Design the piece that carries a hollow plastic nose on the end of a boom; one goes on each cradle, five a year. Lengths are from the boom's end face. The boom is a tube with a bore 94 mm wide and 44 mm high. Its floor has clearance holes for four M6 screws from below, 24 and 64 mm inboard and 22 mm either side of centre. The nose has a floor 8 mm thick, its top level with the tube's inside floor. Four M5 screws come up through it 20 and 55 mm outboard, 28 mm either side of centre. Deck crew may push up on the nose with 200 N, 160 mm outboard. Sea water reaches everything.

Both neighbours offer a floor at the same level, so a flat plate can lie across the joint with no bends or steps. It is 143 mm long and 76 mm wide: 76 mm lies inside the tube and 67 mm on the nose's floor.

The plate is 8 mm 6061-T6, laser-cut, tapped and anodised. All eight screws come from below into threads in the plate, because nobody can hold a nut inside the tube or the nose. The 8 mm offers M6 up to eight turns.

A 110 by 24 mm slot down the middle saves weight. The worst section is at the outer M6 pair, 184 mm from the push, where 76 − 24 − 12 = 40 mm of width is left. Bending there is 200 × 184 / (40 × 8² / 6) = 86 MPa, about a third of the alloy's yield. The corners are rounded to 8 mm so that the plate slides into the tube easily.

The model, in FreeCAD:

```python
"""Tip tang. The boom's end face is at x = -485, and the nose lies beyond it toward -X; the plate's underside is at z = 0."""

import FreeCAD as App
import Part
from FreeCAD import Vector

SIDES = (-1, 1)
TANG_SCREW_X = (-461, -421)
BOOM_SCREW_Y = 22
TIP_SCREW_X, TIP_SCREW_Y = (-540, -505), 28
TANG_X, TANG_W, TANG_T, TANG_SLOT = (-552, -409), 76, 8, (110, 24)


def slot(x, length, width, height):
    r = width / 2
    c = length / 2 - r
    a, b = Vector(x - c, -r, -1), Vector(x + c, -r, -1)
    d, e = Vector(x + c, r, -1), Vector(x - c, r, -1)
    wire = Part.Wire([
        Part.LineSegment(a, b).toShape(),
        Part.Arc(b, Vector(x + c + r, 0, -1), d).toShape(),
        Part.LineSegment(d, e).toShape(),
        Part.Arc(e, Vector(x - c - r, 0, -1), a).toShape(),
    ])
    return Part.Face(wire).extrude(Vector(0, 0, height + 2))


def drilled(places, d, depth, above=1):
    return [Part.makeCylinder(d / 2, depth + 2 * above, Vector(x, y, -above)) for x, y in places]


TANG_HOLES = [(x, side * BOOM_SCREW_Y) for x in TANG_SCREW_X for side in SIDES]
TIP_HOLES = [(x, side * TIP_SCREW_Y) for x in TIP_SCREW_X for side in SIDES]
TANG_THREADS = ((6, TANG_HOLES), (5, TIP_HOLES))

tang = Part.makeBox(TANG_X[1] - TANG_X[0], TANG_W, TANG_T, Vector(TANG_X[0], -TANG_W / 2, 0))
tang = tang.makeFillet(8, [e for e in tang.Edges if e.BoundBox.ZLength > TANG_T / 2])
tang = tang.cut(slot(sum(TANG_X) / 2, *TANG_SLOT, TANG_T))
for d, places in TANG_THREADS:
    tang = tang.cut(drilled(places, d, TANG_T))

result = tang
Part.show(result)
```
